A delivery robot's driven wheel moves up and down on a sprung slide. This part joins the wheel's fixed axle to the slide. Datum: the axle's centre line, midway between the rods.

- Two vertical 12 mm rods stand 40 mm ahead and 40 mm behind. Each runs in two ball bushes, 19 mm outside, 28 long, rated 620 N.
- The axle is 16 mm in diameter with a flat 7 mm below its centre. Its journal is 35 mm long and starts at a shoulder 17.5 mm outboard of the rods.
- A clamp plate of 42 x 30 x 10 mm, with four M5 screws at 28 x 16, presses on the flat.
- The wheel must come out downward with its leads attached.
- Spring seats bear 46 mm above the axle. Rubber stops lie 26 mm below it, and the travel is 12 mm each way.
- Load, 50 mm outboard of the rods: 290 N upward, and 130 N forward or back at the ground, 70 mm below the axle.
- 6,000 a year.

The wheel stands 50 mm outside its rods, so the bushes carry a tilting load and want to be far apart. The springs and stops leave a height of 60 mm, which puts the bush centres 30 mm apart. Then 290 x 50 / 30 / 2 = 242 N falls on each bush. With the drive's 130 N, 86 mm below the bushes' middle, the worst carries about 360 N of the 620 allowed.

I saw the block from 6061-T6 flat bar, 110 x 35 x 60 mm, and mill it. The bar's 35 mm matches the axle's journal and leaves 8 mm of wall beside each 19 mm bush bore.

The axle's seat is open downward, so the wheel drops out without its leads being threaded through a hole. A pocket 44 mm wide takes the clamp. It is 7.5 mm deep, 0.5 more than the flat needs, so the clamp bears on the axle and not on the block. Chamfers help the bushes in.

The model, in OpenSCAD:

```openscad
/*
Carrier. Sits on a hub motor's axle, whose seat is open downward, and slides on two rods.

The origin is the middle of the block's underside, 14 mm below the axle's centre line; z points up and y toward the wheel.
*/

$fn = 96;

WHEEL_D = 140;
AXLE_D = 16;
AXLE_FLAT = 7;
SLIDE_X = 40;
CARRIER_L = 110;
CARRIER_W = 35;
CARRIER_H = 60;
CARRIER_Z = 56;
AXLE_Z = WHEEL_D / 2 - CARRIER_Z;  // in the carrier
AXLE_CLAMP = [42, 30, 10];
AXLE_CLAMP_HOLES = [28, 16];
AXLE_TAP = 12;
CLAMP_ROOM = [AXLE_CLAMP[0] + 2, AXLE_Z - AXLE_FLAT + 0.5];  // wide and deep: the clamp bears on the axle's flat, not on the carrier
BUSH_D = 19;
CHAMFER = 0.5;
SIDES = [1, -1];
M5_PITCH = 0.8;
eps = 0.01;


// Blind tapped hole down from z = 0, drilled three pitches deeper.
module tapped(d, pitch, depth) {
    core = d - pitch;
    drilled = depth + 3 * pitch;
    rotate_extrude()
        polygon([
            [0, eps],
            [d / 2, eps],
            [d / 2, -depth],
            [core / 2, -depth],
            [core / 2, -drilled],
            [0, -drilled - core / 2 * tan(20)]
        ]);
}

// Chamfer of a bore that opens upward at z = 0.
module bore_chamfer(d) {
    translate([0, 0, -CHAMFER - eps])
        cylinder(h = CHAMFER + 2 * eps, r1 = d / 2 - eps, r2 = d / 2 + CHAMFER + eps);
}

module bush_seat() {
    translate([0, 0, -eps])
        cylinder(h = CARRIER_H + 2 * eps, d = BUSH_D);  // H7, for the ball bushes
    translate([0, 0, CARRIER_H])
        bore_chamfer(BUSH_D);
    mirror([0, 0, 1])
        bore_chamfer(BUSH_D);
}

// The axle's seat, open downward and chamfered toward the wheel.
module axle_seat() {
    rotate([90, 0, 0])
        linear_extrude(CARRIER_W + 2 * eps, center = true) {
            translate([0, AXLE_Z])
                circle(d = AXLE_D);
            translate([-AXLE_D / 2, -eps])
                square([AXLE_D, AXLE_Z + eps]);
        }
    translate([0, CARRIER_W / 2, AXLE_Z])
        rotate([-90, 0, 0])
            bore_chamfer(AXLE_D);
}

module carrier() {
    difference() {
        translate([-CARRIER_L / 2, -CARRIER_W / 2, 0])
            cube([CARRIER_L, CARRIER_W, CARRIER_H]);

        for (i = SIDES)
            translate([i * SLIDE_X, 0, 0])
                bush_seat();

        axle_seat();

        translate([-CLAMP_ROOM[0] / 2, -CARRIER_W / 2 - eps, -eps])
            cube([CLAMP_ROOM[0], CARRIER_W + 2 * eps, CLAMP_ROOM[1] + eps]);

        for (i = SIDES, j = SIDES)
            translate([i * AXLE_CLAMP_HOLES[0] / 2, j * AXLE_CLAMP_HOLES[1] / 2, CLAMP_ROOM[1]])
                rotate([180, 0, 0])
                    tapped(5, M5_PITCH, AXLE_TAP);
    }
}

carrier();
```
